This is the horizontal member of a safety fence panel round a robot cell. Each panel has two uprights, 20 x 20, whose facing sides are 952 apart, and three of these members between them, at the bottom, middle and top. Their faces must lie flush with the uprights, because a mesh of 3 mm wires is attached across the whole frame on one side. Cable ties round the top and bottom members hold a cloth curtain against the mesh.

Someone may fall against the panel: reckon with 300 N, level, at the middle of one member. The fence stands indoors among spatter and grinding dust.

Six panels of this width go into a cell and we build 40 cells, which makes 720 pieces a year.

Flush faces on 20 mm uprights settle the outside at 20 x 20. I take square steel tube, S235, with a 1.5 wall. It is a stock section, welds directly to the uprights and to the mesh wires, and needs only a saw.

The piece is 952 long with square ends and no holes. It butts against the flat sides of the uprights, so no mitres have to be cut or matched, and 720 pieces a year come off one saw stop.

For the fall I ignore the help of the mesh and of the welded ends. Then 300 N in the middle of 952 gives 71 N m. With its rounded corners the tube's section modulus is about 600 mm³, so the stress is 119 MPa, about half of what S235 yields at. The tube's rounded corners also keep the cable ties from being cut.

The model, in CadQuery:

```python
"""Side rail."""

import cadquery as cq

RIVET_NUTS = {6: (9, 13, 1.5, 14, 6.5), 8: (11, 16, 1.5, 16.5, 8)}  # hole, head, its height, depth, thread
NUT_H = RIVET_NUTS[6][2]
POST = 50
POST_XS = (-1070, -2115, -3160)
FRAME, FRAME_WALL = 20, 1.5
BAY = POST_XS[0] - POST_XS[1] - POST
PANEL = BAY - 2 * NUT_H


def square_tube(size, wall, length):
    bore = size - 2 * wall
    outer = cq.Workplane("XY").box(size, size, length).edges("|Z").fillet(1.5 * wall)
    inner = cq.Workplane("XY").box(bore, bore, length).edges("|Z").fillet(0.5 * wall)
    return outer.cut(inner)


result = square_tube(FRAME, FRAME_WALL, PANEL - 2 * FRAME)
```
